Wanted: the white front cover of an upright cleaning robot. Heights are from the floor, other positions from the machine's vertical axis.

- It begins at 165 mm, above a laser scanner's slot, and ends at the rear against a tank, 25 mm ahead of the axis.
- On top it carries a lid on a plane that falls 24 degrees to the front and is 917 mm high at the axis. A 156 mm filler opening lies in that plane, 145 mm down the slope.
- A water tank inside reaches 258 mm ahead and follows the cover 9 mm under its outer face.
- It stays behind the bumper's face, 366 mm ahead.
- On the centreline: a camera window 102 × 28 mm at 739 mm, and a 52 mm speaker hole at 466 mm.
- Two pairs of ultrasonic heads face forward at 300 mm, ±63 mm. They sit in pods glued to the cover, 27 mm apart in each pair, and only their leads pass through it.
- A dark side panel lies over each flank, at least 0.7 mm clear. Through panel and cover go two 18 mm ultrasonic heads at 277 mm, 81 and 115 mm ahead, and an M6 screw at 466 mm, 45 mm ahead. Two 2.9 mm tapping screws hold the panel's front edge to the cover: at 208 mm, 137 mm ahead, and at 350 mm, 90 mm ahead.
- In the lid's plane, on each side: a 30 mm cable way 148 mm out and 52 mm down the slope, an M6 screw to the water tank 170 mm out and 85 mm down, and a light band's leads 202 mm out and 63 mm down.
- Knocks, splashes, detergent. 200 a year.

A skin this large at 200 a year suits vacuum forming: one former, and ABS that stands knocks and detergent. The wall is 3 mm, which leaves 6 mm to the tank.

It is formed nose up. From the nose every wall opens toward the rear edge, and the top, sloping at 24 degrees, does too, so the shell lifts off in one piece. The foot is trimmed open at 165 mm. The draw is about 320 mm deep, so thinning at the corners has to be checked on the first pieces.

The front has a shallow recess, 8 mm deep at the foot and 22 at the top, where the forward ultrasonic heads and the speaker sit. Its flanks slope at 45 degrees and its edges are rounded by 4.5 mm, so the sheet follows them. Filler, window and speaker openings are routed afterwards, and screw and cable holes are drilled in a jig.

The model, in FreeCAD:

```python
"""Front shell."""

import math
import FreeCAD as App
import Part
from FreeCAD import Vector

SIDES = (1, -1)  # left, right
FAR = 1200
WALL = 3  # formed ABS
HULL_ROWS = [  # height, nose, half width, tail
    (100, 353, 268, 218),
    (290, 350, 274, 232),
    (480, 342, 273, 244),
    (670, 321, 263, 245),
    (860, 263, 241, 221),
    (1050, 178, 205, 163),
]
FRONT_FULLNESS, REAR_FULLNESS = 2.2, 1.8  # 2 is an ellipse
SHELL_FOOT = 165  # upper edge of the scanner slot
SEAM_Y = -25  # front shell against recovery tank
RIM_Z, RIM_TILT, RIM_ROUND = 917, 24, 8
RIM = App.Placement(Vector(0, 0, RIM_Z), App.Rotation(Vector(1, 0, 0), RIM_TILT))
FILL_Y, HATCH_D = -145, 156  # the filler's opening under the lid
RIM_WAY, WAY_D = (148, -52), 30  # cables come up to the lid on both sides
RIM_SCREWS = [(170, -85), (-170, -85)]  # under the lid
RECESS_TOP, RECESS_HALF_TOP, RECESS_HALF_FOOT, RECESS_CORNER = 583, 113, 152, 34
RECESS_DEPTHS = ((165, 8), (583, 22))  # height, depth
RECESS_ROUND = 4.5
WINDOW_Z = 739
WINDOW_LENGTH = 102
WINDOW_HEIGHT = 28
GRILLE_Z = 466
GRILLE_HOLE = 52
POD_X = 63
POD_Z = 300
SONAR_PITCH = 27
FLANK_SONARS_Y = (-115, -81)
FLANK_SONAR_Z = 277
PANEL_GAP = 0.7  # the dark panels lap over the white ones
CREASE_ROWS = [(120, -132, 7), (230, -92, 7), (340, -52, 7), (450, -5, 5), (560, 48, 2), (670, 90, 0), (780, 110, 0)]  # z, y, rise
FACET_WIDTH, FACET_RUN_OUT = 42, 75
PANEL_SCREWS = [(-45, 466), (44, 646), (82, 708), (62, 186)]  # y, z
EDGE_SCREWS, TAPPING_PILOT = [(-137, 208), (-90, 350)], 2.2  # y, z; small screws along the side panel's front edge
BAND_LED = (202, -63)


def sin(angle):
    return math.sin(math.radians(angle))


def cos(angle):
    return math.cos(math.radians(angle))


def polar(r, angle, y=0):
    return (r * cos(angle), y + r * sin(angle))


def hull_row(z):
    """Nose, half width and tail at a height, on one smooth curve through the rows."""
    weights = [math.prod((z - b[0]) / (a[0] - b[0]) for b in HULL_ROWS if b is not a) for a in HULL_ROWS]
    return [sum(w * row[k] for w, row in zip(weights, HULL_ROWS)) for k in (1, 2, 3)]


def hull_point(angle, z, inset=0, dent=0):
    """The point of the hull in a direction from +x. dent sets the nose back."""
    nose, half, tail = hull_row(z)
    length, n = (nose - dent, FRONT_FULLNESS) if sin(angle) < 0 else (tail, REAR_FULLNESS)
    r = (abs(cos(angle) / (half - inset)) ** n + abs(sin(angle) / (length - inset)) ** n) ** (-1 / n)
    return Vector(*polar(r, angle), z)


def flank_point(y, z, inset=0):
    nose, half, tail = hull_row(z)
    length, n = (nose, FRONT_FULLNESS) if y < 0 else (tail, REAR_FULLNESS)
    return Vector((half - inset) * (1 - abs(y / (length - inset)) ** n) ** (1 / n), y, z)


def recess_depth(z):
    (z0, d0), (z1, d1) = RECESS_DEPTHS
    return d0 + (d1 - d0) * (z - z0) / (z1 - z0)


def spline(points):
    curve = Part.BSplineCurve()
    curve.interpolate(points)
    return curve.toShape()


def hull_section(z, inset, first, last, dent=0):
    points = [hull_point(first + (last - first) * k / 24, z, inset, dent) for k in range(25)]
    return Part.Wire([spline(points), Part.makeLine(points[-1], points[0])])


def front_hull(inset=0, dented=False):
    sections = [hull_section(z, inset, 172, 368, dented * recess_depth(z)) for z in range(100, 1051, 95)]
    return Part.makeLoft(sections, True, False, False, 8)


def seat(body, towards, way):
    """The point where a line along `way` through `towards` comes out of a body, and the body's normal there."""
    inside = Part.makeLine(towards, towards + way * FAR).common(body)
    point = max((v.Point for v in inside.Vertexes), key=lambda p: p.dot(way))
    face = min(body.Faces, key=lambda f: f.distToShape(Part.Vertex(point))[0])
    normal = face.normalAt(*face.Surface.parameter(point))
    return point, normal if normal.dot(way) > 0 else normal * -1


def both(seats):
    return seats + [(Vector(-p.x, p.y, p.z), Vector(-n.x, n.y, n.z)) for p, n in seats]


def bore(seats, d, depth=12):
    """Drills for a thin wall, one at each seat."""
    return [Part.makeCylinder(d / 2, 2 * depth, p - n * depth, n) for p, n in seats]


def recess_tool(inset, floor):
    """The recess, with flanks that slope at 45 degrees."""
    sections = []
    for y in (-270, -370):
        grow = inset * math.sqrt(2)
        top, half_top, half_foot = RECESS_TOP + grow + (-y - 333), RECESS_HALF_TOP + grow + (-y - 318), RECESS_HALF_FOOT + grow + (-y - 305)
        lean = (half_foot - half_top) / (RECESS_TOP - SHELL_FOOT)
        high, low = half_top - lean * (top - RECESS_TOP), half_foot + lean * SHELL_FOOT
        # rounded upper corners
        r = RECESS_CORNER + grow + (-y - 290) * 0.5
        slope = math.degrees(math.atan(lean))
        x = high - r * math.tan(math.radians((90 - slope) / 2))
        corner = [(x + r * cos(a), top - r + r * sin(a)) for a in (slope, (90 + slope) / 2, 90)]
        right = [Vector(px, y, pz) for px, pz in corner]
        left = [Vector(-px, y, pz) for px, pz in reversed(corner)]
        foot_left, foot_right = Vector(-low, y, 0), Vector(low, y, 0)
        sections.append(Part.Wire([
            Part.makeLine(foot_left, foot_right),
            Part.makeLine(foot_right, right[0]),
            Part.Arc(*right).toShape(),
            Part.makeLine(right[-1], left[0]),
            Part.Arc(*left).toShape(),
            Part.makeLine(left[-1], foot_left),
        ]))
    return Part.makeLoft(sections, True, True).cut(floor)


def front_box(y, z):
    """Everything in front of y and above z."""
    return Part.makeBox(2 * FAR, FAR, FAR, Vector(-FAR, y - FAR, z))


def recess_edges(body, floor, upper):
    """The edges around the recess, on the hull (upper) or on the recess's floor."""
    edges = []
    for e in body.Edges:
        c = e.CenterOfMass
        if c.y < -250 and SHELL_FOOT < c.z < 700:
            if all((floor.distToShape(v)[0] > 1) == upper for v in e.Vertexes):
                edges.append(e)
    return edges


def shell_body(inset=0):
    under_rim = Part.makeBox(2 * FAR, 2 * FAR, FAR, Vector(-FAR, -FAR, -FAR - inset)).transformed(RIM.toMatrix())
    body = front_hull(inset).common(under_rim).common(front_box(SEAM_Y + 15, SHELL_FOOT - 45))
    to_rim = RIM.inverse()
    rim_edges = [e for e in body.Edges if abs(to_rim.multVec(e.CenterOfMass).z + inset) < 0.01]
    body = body.makeFillet(RIM_ROUND - inset, [max(rim_edges, key=lambda e: e.Length)])
    floor = front_hull(inset, True)
    body = body.cut(recess_tool(inset, floor))
    for upper, radius in ((True, RECESS_ROUND - inset), (False, RECESS_ROUND + inset)):
        body = body.makeFillet(radius, recess_edges(body, floor, upper))
    return body


def on_rim(points):
    normal = RIM.Rotation.multVec(Vector(0, 0, 1))
    return [(RIM.multVec(Vector(x, y, 0)), normal) for x, y in points]


def shell_openings():
    z = RIM.multVec(Vector(0, FILL_Y, -WALL / 2)).z
    hatch = Part.Ellipse(Vector(HATCH_D / 2, 0, z), Vector(0, 0, z + HATCH_D / 2 * sin(RIM_TILT) + WALL / 2), Vector(0, 0, z))
    r = WINDOW_HEIGHT / 2
    x = WINDOW_LENGTH / 2 - r
    low, high = WINDOW_Z - r, WINDOW_Z + r
    window = [
        Part.makeLine(Vector(-x, 0, low), Vector(x, 0, low)),
        Part.Arc(Vector(x, 0, low), Vector(x + r, 0, WINDOW_Z), Vector(x, 0, high)).toShape(),
        Part.makeLine(Vector(x, 0, high), Vector(-x, 0, high)),
        Part.Arc(Vector(-x, 0, high), Vector(-x - r, 0, WINDOW_Z), Vector(-x, 0, low)).toShape(),
    ]
    grille = Part.makeCircle(GRILLE_HOLE / 2, Vector(0, 0, GRILLE_Z), Vector(0, -1, 0))
    return [Part.Face(Part.Wire(edges)).extrude(Vector(0, -FAR, 0)) for edges in ([hatch.toShape()], window, [grille])]


def panel_body():
    """The left side panel, which lies over the cover and from whose face the flank's holes are drilled: a front band, a facet that rises along the diagonal, and its run-out."""
    lift, sections = -WALL - PANEL_GAP, []
    between = [[(a + b) / 2 for a, b in zip(*pair)] for pair in zip(CREASE_ROWS, CREASE_ROWS[1:])]
    for z, crease, rise in sorted(map(tuple, CREASE_ROWS + between)):
        ridge = crease + FACET_WIDTH
        front = [flank_point(-200 + (crease + 200) * k / 8, z, lift) for k in range(9)]
        facet = [flank_point(crease + FACET_WIDTH * k / 3, z, lift - rise * k / 3) for k in range(4)]
        rear = []
        for k in range(11):
            y = ridge + (190 - ridge) * k / 10
            rear.append(flank_point(y, z, lift - rise * max(1 - (y - ridge) / FACET_RUN_OUT, 0) ** 2))
        back = [rear[-1], Vector(40, 190, z), Vector(40, -200, z), front[0]]
        sections.append(Part.Wire([spline(front), spline(facet), spline(rear)] + [Part.makeLine(a, b) for a, b in zip(back, back[1:])]))
    return Part.makeLoft(sections, True, False, False, 8)


def shell_holes():
    """Seats and diameters."""
    point, normal = seat(front_hull(0, True), Vector(POD_X, 0, POD_Z), Vector(0, -1, 0))
    level = Vector(0, 0, 1).cross(normal).normalize()
    leads = [(point + level * x, normal) for x in (-SONAR_PITCH / 2, SONAR_PITCH / 2)]
    panel = panel_body()

    def flank_seats(places):
        return [seat(panel, Vector(0, y, z), Vector(1, 0, 0)) for y, z in places]

    sonars = flank_seats([(y, FLANK_SONAR_Z) for y in FLANK_SONARS_Y])
    lamps = on_rim([(s * BAND_LED[0], BAND_LED[1]) for s in SIDES])
    rim_ways = on_rim([(s * RIM_WAY[0], RIM_WAY[1]) for s in SIDES])
    pilots = [(p - n * WALL, n) for p, n in flank_seats(EDGE_SCREWS)]
    return [
        (both(leads), 12),
        (both(sonars), 20),
        (both(flank_seats(PANEL_SCREWS[:1])) + lamps + on_rim(RIM_SCREWS), 6.6),
        (rim_ways, WAY_D),
        (both(pilots), TAPPING_PILOT),
    ]


shell = shell_body().cut(shell_body(WALL))
shell = shell.common(front_box(SEAM_Y, SHELL_FOOT))
for opening in shell_openings():
    shell = shell.cut(opening)
for seats, d in shell_holes():
    shell = shell.cut(bore(seats, d))

result = shell
Part.show(result)
```
